- A vertical guide rod, 16 mm thick, runs in a flanged ball bush on top of a welded press frame. This part is the bush's seat.
- Datum: the rod's axis.
- Above: the bush's flange, 48 mm across and 6 mm thick, held by four M4 x 12 screws on a 38 mm circle, at 45 degrees to the frame's sides.
- Below: a folded steel plate, 4 mm thick, with a 20 mm hole for the rod and four 6.6 mm holes under the screws.
- Welding warps that plate. The seat must still end up square to the press's axis, and level with a second one 260 mm away.
- Side force on the bush: its rating of 1.2 kN at most. The press's thrust does not pass through it.
- Room: 110 x 110 mm about the rod.
- Two per machine, 600 a year, indoors.

A seat that is true after welding has to be machined after welding, and the 4 mm plate is too thin to give up metal. So a separate pad of S235 is laser-cut with 1 mm to spare, welded on, and faced to 5 mm together with its twin in one set-up.

At 56 mm square it carries the whole 48 mm flange and keeps the weld round its edge at least 4 mm away from it. The 20 mm hole matches the plate's and clears the rod by 2 mm a side.

The four M4 threads are cut in the same set-up, so they stand square to the new face. Five millimetres give seven turns of thread. The 12 mm screws pass 6 mm of flange and 5 mm of pad, and their tips end in the plate's clearance holes.

The model, in CadQuery:

```python
"""Bush pad."""

import cadquery as cq

SKIN_ROOM = 2
GUIDE_D = 16
GUIDE_PCD, BUSH_PAD_W, BUSH_PAD_T = 38, 56, 5

pad = (
    cq.Workplane("XY")
    .box(BUSH_PAD_W, BUSH_PAD_W, BUSH_PAD_T, centered=(True, True, False))
    .edges("|Z")
    .fillet(3)
    .faces(">Z")
    .workplane()
    .hole(GUIDE_D + 2 * SKIN_ROOM)
    .faces(">Z")
    .workplane()
    .polarArray(GUIDE_PCD / 2, 45, 360, 4)
    .hole(4)
)

result = pad
```
